We need the earthed outer skin of a T-shaped 35 kV cable connector, 20,000 a year. Datum: where the axes of crossbar and leg cross.

- Inside lies a live screen: 59 mm across to 33 mm either way along the crossbar, and up to 72 mm across down to 129 mm in the leg. Insulation is injected hot between it and your part, at least 8 mm thick, and bonds to both.
- In front, the insulation grips a bushing shoulder 70 mm across and ends at 110.5 mm.
- The leg has a 60 mm bore and ends at 245 mm. Its last 10 mm or more must stay uncovered, to isolate the cable's screen.
- At the rear face, 97 mm back, a cap snaps in: spigot 65 mm across, with a 66.4 mm bead that hooks 3 mm inside the face.
- An earth lead with an M5 ring terminal carries about 0.5 mA.

Width across the T: 115 mm at most. The site floods.

The skin must conduct, bond to the insulation and leave no air under it, so it is conductive EPDM, injection moulded. The tool parts in the plane of the T, and the earthing eye lies in that plane: 7 mm thick with a 5 mm hole.

The wall is 2.5 mm, and 1.5 round the collar. Inside, the crossbar is 79 mm across, which leaves 10 mm of insulation over the live screen. The leg is 97 mm inside, which leaves 12.5, and 102 outside.

Below the live screen the leg tapers to 76 mm inside. Its core therefore has to stretch the rubber by 97/76, or 28 %, on its way out, which a thin wall allows.

At the rear the skin turns inwards as a lip 3 mm thick with a 64 mm opening. The cap's bead hooks behind it, and its spigot is squeezed by 0.5 mm a side, which also earths the cap. The jacket stops at 233 mm, 12 short of the leg's end.

CAD program (build123d, mm):

```python
"""Jacket."""

from functools import cache
from build123d import *

CONE_TIP_R, CONE_FOOT_R, CONE_L = 23, 28, 90
SHOULDER_R, SHOULDER_L, CONTACT_PROUD = 35, 11, 1.5
SQUEEZE = 0.75  # a side, by which the cones and the palm stretch the rubber
GRIP = 0.5  # a side, by which the bushing's shoulder and the cap's spigot stretch it
PALM_R = 20
PAD_Z = 8
TIP_X = PAD_Z + CONTACT_PROUD
FOOT_X = TIP_X + CONE_L
FRONT_X, REAR_X = FOOT_X + SHOULDER_L, -97
BAR_R, NECK_R, COLLAR_R = 42, 38, 41.5
STEP_X, STEP_L, COLLAR_X, COLLAR_RISE = 60.5, 5, 91.5, 3
NOSE_R, LEG_R, CUFF_R = 38, 51, 40.5
NOSE_Y, BELLY_Y, TAPER_Y, WRIST_Y, MOUTH_Y = 10, -50, -128, -220, -245
BLEND = 3
LEAD_IN = 3
RIDGES = 3
RIDGE_PITCH = 4
CUFF_Y = MOUTH_Y + RIDGES * RIDGE_PITCH
EYE_TOP, EYE_ROOT, EYE_TIP, EYE_CORNER, EYE_BLEND = -125, (45, -175), (70, -175), 7, 5
EYE_T, EYE_EDGE, EYE_HOLE, EYE_AT = 7, 1.5, 5, (57.5, -164)
SEAM_W, SEAM_H = 0.6, 0.3
COLLAR_BORE_R = SHOULDER_R - GRIP
JACKET, COLLAR_WALL = 2.5, 1.5  # the wall thins round the collar
LIP_R, LIP_L = 32, 3  # the jacket turns in at the rear; this lip holds and earths the cap
RECESS_R, RECESS_L = 34, 8  # room behind the lip for the cap's bead
LAND_R, LAND_X = PALM_R - SQUEEZE, 6  # the land stops the palm on the axis and takes its voltage


def cone_r(x):
    """Radius of the type C cone at x; the rear socket mirrors the front one."""
    return CONE_TIP_R + (CONE_FOOT_R - CONE_TIP_R) * (abs(x) - TIP_X) / CONE_L


def profile(*corners, on=Plane.XY):
    """A sketch through its corners; a third number is the radius of that corner."""
    with BuildSketch() as sketch:
        Polygon(*[corner[:2] for corner in corners], align=None)
        for a, b, *radius in corners:
            if radius:
                fillet(sketch.vertices().sort_by_distance((a, b, 0))[0], radius[0])
    return on * sketch.sketch


def bar_profile(inset):
    """Half the crossbar, out to the face that lies inset under its outside."""
    bar, neck, collar = BAR_R - inset, NECK_R - inset, COLLAR_R - min(inset, COLLAR_WALL)
    rear, shift = REAR_X + (LIP_L if inset > 0 else 0), inset / 2
    return profile(
        (rear, 0), (FRONT_X, 0), (FRONT_X, collar),
        (COLLAR_X + COLLAR_RISE + shift, collar, 2), (COLLAR_X + shift, neck, 1.5),
        (STEP_X + STEP_L - shift, neck, 2), (STEP_X - shift, bar, 2), (rear, bar, 1))


def leg_profile(inset):
    """Half the leg: it swells out of the crossbar, runs straight and tapers to a short straight wrist."""
    nose, wrist, cuff = (NOSE_R - inset, NOSE_Y), (CUFF_R - inset, WRIST_Y), (CUFF_R - inset, CUFF_Y)
    belly, taper = (LEG_R - inset, BELLY_Y), (LEG_R - inset, TAPER_Y)
    with BuildSketch() as sketch:
        with BuildLine():
            Polyline(nose, (0, NOSE_Y), (0, CUFF_Y), cuff, wrist, taper, belly)
            TangentArc(belly, nose, tangent=(0, 1))
        make_face()
    return sketch.sketch


@cache
def tee(inset):
    """Crossbar and leg, blended into one."""
    with BuildPart() as part:
        revolve(leg_profile(inset), Axis.Y)
        revolve(bar_profile(inset), Axis.X)
        fillet(part.edges(Select.NEW).filter_by(GeomType.BSPLINE), BLEND + inset)
    return part.part


@cache
def jacket_form():
    """The jacket's outside: the T, its earthing eye and the seam along the parting."""
    heel = EYE_ROOT[1] - 2 * EYE_BLEND
    eye = profile((CUFF_R, EYE_TOP), (CUFF_R, heel), (EYE_ROOT[0] - 1, heel), (*EYE_ROOT, EYE_BLEND),
                  (*EYE_TIP, EYE_CORNER), (LEG_R - 1, EYE_TOP))
    with BuildPart() as part:
        extrude(eye, EYE_T / 2, both=True)
        fillet(part.edges().filter_by(Axis.Z, reverse=True), EYE_EDGE)
        add(tee(0))  # the eye's faces meet the leg without their small blend
        with BuildSketch():
            bar, leg = bar_profile(-SEAM_H), leg_profile(-SEAM_H)
            add([bar, bar.mirror(Plane.XZ), leg, leg.mirror(Plane.YZ)])
            offset(eye, SEAM_H, mode=Mode.ADD)
        extrude(amount=SEAM_W / 2, both=True)
        with Locations(EYE_AT):
            Hole(EYE_HOLE / 2)
    return part.part


def sockets():
    """The bore of the crossbar: EN 50181 type C socket in front, then the palm's land, the plug's socket and the cap's seat."""
    tip, seat, lip = CONE_TIP_R - SQUEEZE, REAR_X + RECESS_L, REAR_X + LIP_L
    with BuildPart() as part:
        revolve(profile(
            (REAR_X, 0), (FRONT_X, 0), (FRONT_X, COLLAR_BORE_R), (FOOT_X, COLLAR_BORE_R, 1),
            (FOOT_X, CONE_FOOT_R - SQUEEZE, LEAD_IN), (TIP_X, tip),
            (PAD_Z, tip), (LAND_X, LAND_R), (-LAND_X, LAND_R), (-PAD_Z, tip),
            (-TIP_X, tip), (seat, cone_r(seat) - SQUEEZE),
            (seat, RECESS_R), (lip, RECESS_R), (lip, LIP_R), (REAR_X, LIP_R)), Axis.X)
    return part.part


with BuildPart() as part:
    add(jacket_form())
    add([tee(JACKET), sockets()], mode=Mode.SUBTRACT)

result = part.part
```
